- A ring round the propeller of a submerged pump. It guides 120 m³/h from a strainer into a nozzle.
- Datum: the pump's axis, and the ring's front plane, z 0, facing the motor.
- Propeller: 130 mm across, 2,850 rpm. Its tips turn between z 13 and 21, and may run out by a few tenths.
- Four steel sleeves, 9 mm across, pass through on a 168 mm circle at 45° to the upright. They carry the bolts' preload.
- End plate: 6 mm thick, with a 152.4 mm hole, its front face at z 20.
- Nozzle: its bore narrows from 152.4 mm at z 26 to 136.4 mm at z 33, and must be centred by this part.
- Cable clip: M6 screw on the front, 83.5 mm to one side of the axis and 14.5 mm across from there.
- Strainer floor: 93 mm below the axis.
- Sea water. One a pump, 100 a year.

The blade tips need a true bore that stays true under water. Acetal takes up little water and turns cleanly, and a ring is a lathe job at 100 a year.

The bore is 134 mm, which leaves 2 mm at the tips: enough for run-out and sand. The front edge is rounded to R 8, so water from the strainer turns in without a sharp lip.

A collar 183.6 mm across and 20 mm long holds the four sleeves in 9.2 mm holes. Its radius of 91.8 mm just clears the strainer's floor. The end plate lies against its back.

Behind it a nose of 152 mm passes through the plate, then tapers to 136 mm over the last 7 mm. It centres the nozzle with 0.2 mm of gap a side and brings the two bores together. The M6 thread for the cable clip goes straight through the collar.

The model, in CadQuery:

```python
"""Duct. z runs along the pump's axis from the motor's far end, and y is up: the ring's front, z 0 in the brief, lies at z 327.76 here."""

import math
import cadquery as cq

LEAD = 0.5  # lead-in chamfer
MOTOR_L = 283
STAY_A = (45, 135, 225, 315)
LEAD_CLIP_R = 83.5
PLATE = 4.76
STAY_R = 84
STAY_L = 40
SLEEVE_HOLE = 9.2
DUCT_BORE, DUCT_D, DUCT_L, DUCT_COLLAR, DUCT_COLLAR_L, DUCT_NOSE, BELL_R = 134, 152, 33, 184, 20, (136, 7), 8
SPIDER_S = MOTOR_L + PLATE
DUCT_S = SPIDER_S + STAY_L
LEAD_CLIP_D = 10
P_CLIP_HX = {10: 14.5, 15: 16}  # from the bundle's axis to the screw


def cos(angle):
    return math.cos(math.radians(angle))


def sin(angle):
    return math.sin(math.radians(angle))


def polar(radius, *angles):
    return [(radius * cos(a), radius * sin(a)) for a in angles]


def half_section(*profile):
    """The section of a turned piece, from (diameter, z)."""
    return cq.Workplane("XZ").polyline([(d / 2, z) for d, z in profile]).close()


DUCT_END, DUCT_COLLAR_END = DUCT_S + DUCT_L, DUCT_S + DUCT_COLLAR_L
DUCT_FRONT = [(DUCT_COLLAR - 2.4, DUCT_S), (DUCT_COLLAR - 0.4, DUCT_S + 1)]
DUCT_OUT = [(DUCT_NOSE[0], DUCT_END), (DUCT_D, DUCT_END - DUCT_NOSE[1]), (DUCT_D, DUCT_COLLAR_END), (DUCT_COLLAR - 1.4, DUCT_COLLAR_END), (DUCT_COLLAR - 0.4, DUCT_COLLAR_END - LEAD)]
STAYS = polar(STAY_R, *STAY_A)
LEAD_CLIP_SCREW = (-LEAD_CLIP_R, P_CLIP_HX[LEAD_CLIP_D])

duct = (
    half_section((DUCT_BORE, DUCT_S), *DUCT_FRONT, *DUCT_OUT[::-1], (DUCT_BORE, DUCT_END))
    .revolve(360, (0, 0, 0), (0, 1, 0))
    .faces("<Z")
    .edges(cq.selectors.RadiusNthSelector(0))
    .fillet(BELL_R)
)
front = cq.Workplane("XY", origin=(0, 0, DUCT_S))
duct = duct.cut(front.pushPoints(STAYS).circle(SLEEVE_HOLE / 2).extrude(DUCT_COLLAR_L))
duct = duct.cut(front.pushPoints([LEAD_CLIP_SCREW]).circle(3).extrude(DUCT_COLLAR_L))  # M6

result = duct
```
